- A 2.4 GHz antenna for a radio board carried by a beetle, talking to a phone 5 m away.
- Datum: the rear end of the feed pad, on the board's top; x to the rear, z up, in mm.
- Feed pad: x −0.3 to 0, along x. The antenna is soldered here.
- Behind the pad stands a chip, x 0.98 to 2.98 and 1.0 high, which it must clear. The board ends at x = 3.25.
- Room: 10 mm to the rear of the pad and 5 mm up.
- Tuning parts can be added to the board, to match an antenna well short of a quarter wave (31 mm). Each unit is trimmed on test.
- Load: its own weight, and handling with tweezers. A drop of glue may hold the foot.
- 20 a year, for dry use.

A quarter wave is 31 mm and there are 10 mm to the rear, so the wire has to be short and partly coiled. I bend it from 0.1 mm copper wire, which solders directly and needs no tool beyond a pin to wind on.

A 0.3 mm leg lies along the feed pad. Three turns follow, of 0.4 mm mean radius and 0.45 mm pitch. They put 7.7 mm of wire into a coil 0.9 mm across, compact enough for one drop of glue to fix. The rest is a whip, which leaves the top of the coil at 1.4 mm, above the 1.0 mm chip, and climbs at 28°. That clears the chip by about 0.6 mm at its near edge. The whip then droops, and ends 5.8 mm behind the pad. Its free end is where the antenna is trimmed.

In all there are about 14 mm of wire, under half a quarter wave, so the range rests on the board's match and has to be tested.

The part in FreeCAD (millimetres):

```python
"""Antenna. The helix starts on the board's feed pad; the whip leaves it toward the rear, over the chip.

The origin is on the helix's axis, at the board's top; the datum, the rear end of the feed pad, is at (0, -0.4, 0).
"""

import math

import FreeCAD as App
import Part
from FreeCAD import Vector

antenna_d = 0.1
helix_r, helix_pitch, helix_turns, antenna_leg = 0.4, 0.45, 3, 0.3
whip_r, whip_rise, whip_l, whip_droop, whip_end = 0.5, 28, 4.3, 62, 1.1


def heading(angle):
    """Unit vector in the XZ plane, at an angle in degrees from +x toward +z."""
    return Vector(math.cos(math.radians(angle)), 0, math.sin(math.radians(angle)))


low, high = antenna_d / 2, antenna_d / 2 + helix_pitch * helix_turns

wire = Part.Wire(Part.makeCircle(antenna_d / 2, Vector(0, -helix_r, low), Vector(1, 0, 0)))
foot = Part.Face(wire).extrude(Vector(-antenna_leg, 0, 0))

helix = Part.makeHelix(helix_pitch, high - low, helix_r)
helix.rotate(Vector(0, 0, 0), Vector(0, 0, 1), -90)
helix.translate(Vector(0, 0, low))
coil = helix.makePipeShell([wire], True, True)

end_angle = whip_rise - whip_droop
p0 = Vector(0, -helix_r, high)
p1 = p0 + Vector(antenna_leg, 0, 0)
rise_center = p1 + heading(90) * whip_r
p2 = rise_center + heading(whip_rise - 90) * whip_r
p3 = p2 + heading(whip_rise) * whip_l
droop_center = p3 + heading(whip_rise - 90) * whip_r
p4 = droop_center + heading(end_angle + 90) * whip_r
p5 = p4 + heading(end_angle) * whip_end

leg = Part.LineSegment(p0, p1)
rise = Part.Arc(p1, rise_center + heading(whip_rise / 2 - 90) * whip_r, p2)
run = Part.LineSegment(p2, p3)
droop = Part.Arc(p3, droop_center + heading((whip_rise + end_angle) / 2 + 90) * whip_r, p4)
end = Part.LineSegment(p4, p5)
path = Part.Wire([curve.toShape() for curve in (leg, rise, run, droop, end)])
whip_wire = Part.Wire(Part.makeCircle(antenna_d / 2, p0, Vector(1, 0, 0)))
whip = path.makePipeShell([whip_wire], True, False)

result = foot.fuse(coil).fuse([whip], 1e-4).removeSplitter()
Part.show(result)
```
